- Seals a moulded cover to the machined cheek of a robot's shoulder: dust and water jets (IP65), no lasting pressure. One on each side, 1,200 a year.
- Datum: the arm's axis; (rear, up) in mm.
- Cover and cheek share an outline of arcs joined by their tangents: radius 80 at (0, 0); hollow 45 at (-62, -111); 12 at (8, -124); 12 at (94, -124); 40 at (82, -84).
- The cheek's rim is 10 wide inside that outline; the cover's wall is 3.
- Five M4 screws, tightened to 0.3 N m, at (-30.5, 68.5), (-71.5, -22.5), (4, -129.5), (98, -129.5) and (66, 35.5).
- Round each screw the cover has a 6.4 collar that bottoms on the cheek and leaves a 1 mm gap.
- The two sides are mirror images. Covers come off for service.

A thin plastic cover with five light screws can't squeeze solid rubber evenly, so the gasket is closed-cell foam. It starts 1.5 thick and is pressed to the collars' 1 mm, a third of its height, with the screws at their 0.3 N m. That puts about 25 N/mm² on the cover's ABS collars; from some 0.5 N m they would yield and the gap would shrink.

It is laser-cut from sheet, which needs no tool. Foam has no right or wrong face, so one shape turned over serves both sides.

The band is 7 wide: more than the cover's 3 mm wall, yet inside the cheek's 10 mm rim. The screws lie about 5 from the edge, so a 6.4 hole reaches 8.2 in and would break out of the band. A round pad of 10.5 at each screw closes it again, with 2 mm of foam round the collar.

The part in build123d (millimetres):

```python
"""Shoulder gasket. Its x is the robot's y, to the rear, and its y the robot's z, up; the arm's axis lies at (-50, 407)."""

import math
from collections import namedtuple
from functools import cache
from build123d import *

J2_Y, J2_Z = -50, 407
UPPER_ARM = 320  # J2 to J3
FOREARM = 240  # seam to J5
FOAM = 1.5
STOP_COLLAR = {3: 5.2, 4: 6.4}  # round a cover's screws; it bottoms on the casting
POST = 10  # cast bosses for the covers' screws
SHOULDER = [(J2_Y, J2_Z, 80), (-112, 296, -45), (-42, 283, 12), (44, 283, 12), (32, 323, 40)]
SHOULDER_CROWN = [(J2_Y + 4, J2_Z, 62.5), (-150.5, 281, -100), (-42, 310, 6), (32, 314, 10), (36.5, 325, 20.5)]
SHOULDER_SCREWS = [(-80.5, 475.5, 114), (-121.5, 384.5, 197), (-46, 277.5, 234), (48, 277.5, 306), (16, 442.5, 28)]  # y, z, outward
ARM = [(0, UPPER_ARM, 57), (-155, 176, -150), (22, 167, 26), (60, 167, 26), (-214, 198, 300)]
ARM_CROWN = [(3, UPPER_ARM + 3, 42.5), (-138.5, 168, -150), (40.5, 178, 22), (49, 178, 22), (-230, 205, 300)]
ARM_SCREWS = [(-50, 336.5, 162), (-19.5, 252, 210), (5, 155, 214), (77, 155, 326), (76, 252, 11), (41.5, 352.5, 38)]
TAIL = [(22.5, -18, 25), (6, 25, 42), (-6, 25, 42), (-22.5, -18, 25)]
TAIL_CROWN = [(20, -17, 16), (14, 20, 22), (-14, 20, 22), (-20, -17, 16)]
TAIL_SCREWS = [(37.5, -33, 315), (25, 57.5, 60), (-25, 57.5, 120), (-37.5, -33, 225)]
NOSE_R = 48.5
SIDE = [(0, FOREARM, NOSE_R), (1500 - 50.5, 160, 1500), (120 - 49.3, 98, 120), (-15, 49, 22), (15, 49, 22), (49.3 - 120, 98, 120), (50.5 - 1500, 160, 1500)]
SIDE_CROWN = [(0, 236, 30.5), (566, 170, 600), (118.7, 105, 150), (-7, 51, 16), (7, 51, 16), (-118.7, 105, 150), (-566, 170, 600)]
SIDE_SCREWS = [(0, 284, 90), (-44.5, 213, 177), (-44.5, 118, 184), (-31, 45, 205), (31, 45, 335), (44.5, 118, 356), (44.5, 213, 3)]
Cover = namedtuple("Cover", "rim crown skirt deep wall screws thread")
COVER = {
    "shoulder": Cover(SHOULDER, SHOULDER_CROWN, 6, 40, 3, SHOULDER_SCREWS, 4),
    "elbow": Cover(ARM, ARM_CROWN, 12, 34, 3, ARM_SCREWS, 4),
    "forearm": Cover(SIDE, SIDE_CROWN, 4, 25.5, 2.5, SIDE_SCREWS, 3),
    "tail": Cover(TAIL, TAIL_CROWN, 4, 37, 2.5, TAIL_SCREWS, 3),
}


def polar(r, angle):
    return r * math.cos(math.radians(angle)), r * math.sin(math.radians(angle))


def arcs_of(circles, grow=0):
    """Start, middle, end and signed radius of each arc of an outline."""
    circles = [(a, b, max(r + grow, 0.5) if r > 0 else r + grow) for a, b, r in circles]
    normals = [math.degrees(math.atan2(q[1] - p[1], q[0] - p[0]) - math.acos((p[2] - q[2]) / math.dist(p[:2], q[:2])))
               for p, q in zip(circles, circles[1:] + circles[:1])]
    arcs = []
    for (a, b, r), first, last in zip(circles, normals[-1:] + normals, normals):
        sweep = (last - first) % 360 if r > 0 else -((first - last) % 360)
        arcs.append((*((a + u, b + v) for u, v in (polar(r, first + part * sweep) for part in (0, 0.5, 1))), r))
    return arcs


def outline(circles, grow=0):
    arcs, edges = arcs_of(circles, grow), []
    for arc, following in zip(arcs, arcs[1:] + arcs[:1]):
        edges += [Edge.make_three_point_arc(*arc[:3]), Edge.make_line(arc[2], following[0])]
    return Face(Wire(edges))


def flat_piece(face, thick, holes, window=None):
    """holes: {diameter: points}"""
    with BuildPart() as plate:
        with BuildSketch():
            add(face)
            if window:
                add(window, mode=Mode.SUBTRACT)
            for d, points in holes.items():
                with Locations(*(point[:2] for point in points)):
                    Circle(d / 2, mode=Mode.SUBTRACT)
        extrude(amount=thick)
    return plate.part


def disc(d):
    return Face(Wire.make_circle(d / 2))


def cover_gasket(name, wide):
    """A pad seals all round each stop collar; the tapped hole under it is blind."""
    cover = COVER[name]
    window = outline(cover.rim, -wide) - [Pos(a, b) * disc(POST + 0.5) for a, b, _ in cover.screws]
    return flat_piece(outline(cover.rim), FOAM, {STOP_COLLAR[cover.thread]: cover.screws}, window)


@cache
def make_shoulder_gasket():
    return cover_gasket("shoulder", 7)


result = make_shoulder_gasket()
```
